On the back of a prosthetic hand, a strap that holds the wearer's stump runs through a wire ring. This part ties the ring to the hand.

- Hand end: a fixed round pivot, 7.5 mm in diameter, with 3.4 mm between the hand's surface and a 15 mm flange.
- Ring end: a welded loop of 2.5 mm wire, 20.5 mm clear between its side wires.
- The ring must hang beyond the hand's edge, which lies 14 mm from the pivot's centre and is rounded to 8 mm radius.
- Pull: about 45 N along the part. It swings 10° each way on the pivot at every grip.
- It has to bend round the edge of the hand without marking the polished metal.
- Daily wear, kept dry, -10 to 50 °C. 40 a year.

A part that swings, bends round an edge and touches polished metal is best made flexible, so I use 1.5 mm leather. It is laser-cut as one strip and folded double over a warm form, with the ring in the fold.

The strip is 20 mm wide, which fits the ring's 20.5 mm. The eye is 4 mm inside, so the 2.5 mm wire turns freely. The two layers make 3 mm, which leaves about 0.4 mm under the pivot's flange for swinging.

One 9 mm hole passes through both layers, so the pivot also holds the fold shut. The net section there is 2 × (20 - 9) × 1.5 = 33 mm², and 45 N give 1.4 MPa. The tail is rounded about the hole.

From pivot to eye is 28 mm. The path over the edge takes 6 mm of flat and 12.6 mm of curve, so the ring hangs clear of it.

CAD program (CadQuery, mm):

```python
"""Ring tab, drawn with the hand above it: the origin is at the pivot's centre, z = 0 is the face that lies on the hand, and the eye stands out toward -z, away from the metal."""

import math
import cadquery as cq

PIVOT_HOLE = 9
RING_TAB_L = 28
BUCKLE_TAB_W, BUCKLE_TAB_T, BUCKLE_TAB_BACK, BUCKLE_TAB_R = 20, 1.5, 30, 2
BUCKLE_TAB_TAIL = BUCKLE_TAB_W / 2


def sin(degrees):
    return math.sin(math.radians(degrees))


def cos(degrees):
    return math.cos(math.radians(degrees))


EYE_R, LAYER_PITCH = BUCKLE_TAB_R + BUCKLE_TAB_T / 2, BUCKLE_TAB_T + 0.02
EYE_SLOPE = (2 * EYE_R * cos(BUCKLE_TAB_BACK) - LAYER_PITCH) / sin(BUCKLE_TAB_BACK)
EYE_L = 2 * EYE_R * sin(BUCKLE_TAB_BACK) + EYE_SLOPE * cos(BUCKLE_TAB_BACK)

length = BUCKLE_TAB_TAIL + RING_TAB_L
d = PIVOT_HOLE

t = BUCKLE_TAB_T
bend_x = -EYE_R * sin(BUCKLE_TAB_BACK)
path = (
    cq.Workplane("XZ")
    .moveTo(-BUCKLE_TAB_TAIL, -t / 2)
    .hLine(length)
    .tangentArcPoint((bend_x, -EYE_R * (1 + cos(BUCKLE_TAB_BACK))))
    .polarLine(EYE_SLOPE, 180 - BUCKLE_TAB_BACK)
    .tangentArcPoint((bend_x, EYE_R * (1 - cos(BUCKLE_TAB_BACK))))
    .hLine(EYE_L - length)
    .wire()
)
tab = (
    cq.Workplane("YZ", origin=(-BUCKLE_TAB_TAIL, 0, -t / 2))
    .rect(BUCKLE_TAB_W, t)
    .sweep(path)
)
tab = tab.cut(cq.Workplane("XY").circle(d / 2).extrude(-3 * t))

# the round tail
tail = (
    cq.Workplane("XY")
    .moveTo(0, BUCKLE_TAB_TAIL)
    .threePointArc((-BUCKLE_TAB_TAIL, 0), (0, -BUCKLE_TAB_TAIL))
    .lineTo(0, -BUCKLE_TAB_W)
    .lineTo(-BUCKLE_TAB_W, -BUCKLE_TAB_W)
    .lineTo(-BUCKLE_TAB_W, BUCKLE_TAB_W)
    .lineTo(0, BUCKLE_TAB_W)
    .close()
    .extrude(-3 * t)
)

result = tab.cut(tail)
```
